- Sits between a toy cart's wooden deck and the battery holder below it. It keeps the holder off the screw heads under the deck and passes a push on the deck down to the holder.
- Datum: the holder's screw, a 2.3 mm wood screw that comes up through holder, spacer and deck. It is 8 long, with its head sunk flush in the holder's floor, which is 1 thick.
- Deck: 2.5 plywood; the spacer is glued to its underside.
- Holder: flat back, from 29 forward to 29 aft of the datum, and 8.4 outboard.
- Screw heads under the deck: 3.8 across, 1.7 high; one 6.25 aft and 5.8 inboard, one 16.45 forward and 3.9 inboard.
- Wires of 1.3 run under the deck further inboard.
- Load: 30 N down on a button 23 aft and 5.4 outboard.
- One is needed on each side of the cart: 40,000 a year.

Only thickness and outline matter here, so this is a plain strip, laser-cut from 2.5 plywood. That thickness clears the 1.7 screw heads by 0.8 and leaves room for the wires.

The strip is 40 × 7. It runs 28 aft of the screw, past the button at 23, so that the push goes straight down into the holder. The button's centre lies only 1.9 outside its edge, a short overhang for the deck.

It runs 12 forward and no more: at 14.6 it would meet the front screw's head. With 3.5 each side of the middle line it passes the other head by 0.4. Being the same on both sides of that line, one shape serves left and right.

The 1.8 hole lets the 2.3 screw cut its thread here as well as in the deck. With the strip glued to the deck, that doubles the wood that it holds in.

The screw is too long for this stack: 1 of holder floor and 5 of wood leave 2 of its 8 standing above the deck, a sharp point where a child can touch it. So the screw's designer is asked for a 2.3 × 6 with a flat end, which stops level with the deck's top and still threads through both layers; a pointed 6 would taper away in the deck. The strip stays as it is, since its 1.8 hole suits the shorter screw too. The cart mustn't be made with the 8.

The model, in OpenSCAD:

```openscad
// Spacer.

$fn = 96;

PLY = 2.5;
DECK_L = 72;
HOLDER_L = 58;
HOLDER_X = DECK_L - HOLDER_L / 2;
HOLDER_PILOT = 1.8;
// two plywood strips clear the frame's screw heads and take the button's push to the holder
SPACER_X = 31;
SPACER_L = 40;
SPACER_W = 7;

eps = 0.01;

module spacer() {
    difference() {
        translate([SPACER_X - HOLDER_X, -SPACER_W / 2, 0])
            cube([SPACER_L, SPACER_W, PLY]);
        translate([0, 0, -eps])
            cylinder(d = HOLDER_PILOT, h = PLY + 2 * eps);
    }
}

spacer();
```
